An iodine generator breathes through an upright glass tube filled with molecular sieve. The tube's open top needs a closure that holds the sieve in and still lets gas out.

- Tube: 12.4 mm outside, 9.8 mm bore, cut square. Glass bores vary a little.
- Gas: the generator runs at up to 400 mA and gives off hydrogen, 0.4 / (2 x 96,485) mol/s, or about 3 mL a minute. Pressure must not build up.
- Room air is often damp. The less of it that reaches the sieve, the longer the sieve lasts.
- The user pulls the closure off by hand to renew the sieve, and pushes it back without tools. The glass must not be strained.
- No hose is connected here.
- Traces of methanol, iodine and sulphur dioxide vapour; 5 to 40 °C.
- One per instrument, 1,000 instruments a year.

A soft plug suits a glass bore that varies, so this is a one-piece moulding in TPE. It needs no thread or separate seal.

The plug goes 6 mm into the tube. It is 10.4 mm across near its tip and 10.6 mm at its root, so the 9.8 mm bore squeezes it by 0.6 to 0.8 mm. The tip itself is 9.2 mm and finds the bore easily. The plug is hollow, with a wall of about 2 mm, so it gives way inward instead of straining the glass.

A single 1.5 mm hole through the 2 mm top is the vent. Hydrogen at 3 mL a minute leaves through it at only about 3 cm/s, so no pressure builds up. A larger hole would let more damp air in to the sieve.

Outside the tube hangs a skirt, 18 mm across and 6 mm deep. It stands 1 mm clear of the glass, so it adds no grip of its own, and it gives the fingers an edge to pull on.

The model, in CadQuery:

```python
"""Generator drier cap."""

import cadquery as cq

SMALL_DRIER_BORE = 4.9

r = SMALL_DRIER_BORE

skin = [(r - 0.3, -6), (r + 0.3, -4.5), (r + 0.4, 0), (7.2, 0), (7.3, -6), (9, -6), (8.85, 2)]
room = [(3.3, -6), (3.2, 0), (0.75, 0), (0.75, 2)]

result = (
    cq.Workplane("XZ")
    .polyline(skin + room[::-1])
    .close()
    .revolve(360, (0, 0), (0, 1))
    .edges(">Z")
    .edges(cq.selectors.RadiusNthSelector(-1))
    .fillet(1)
)
```
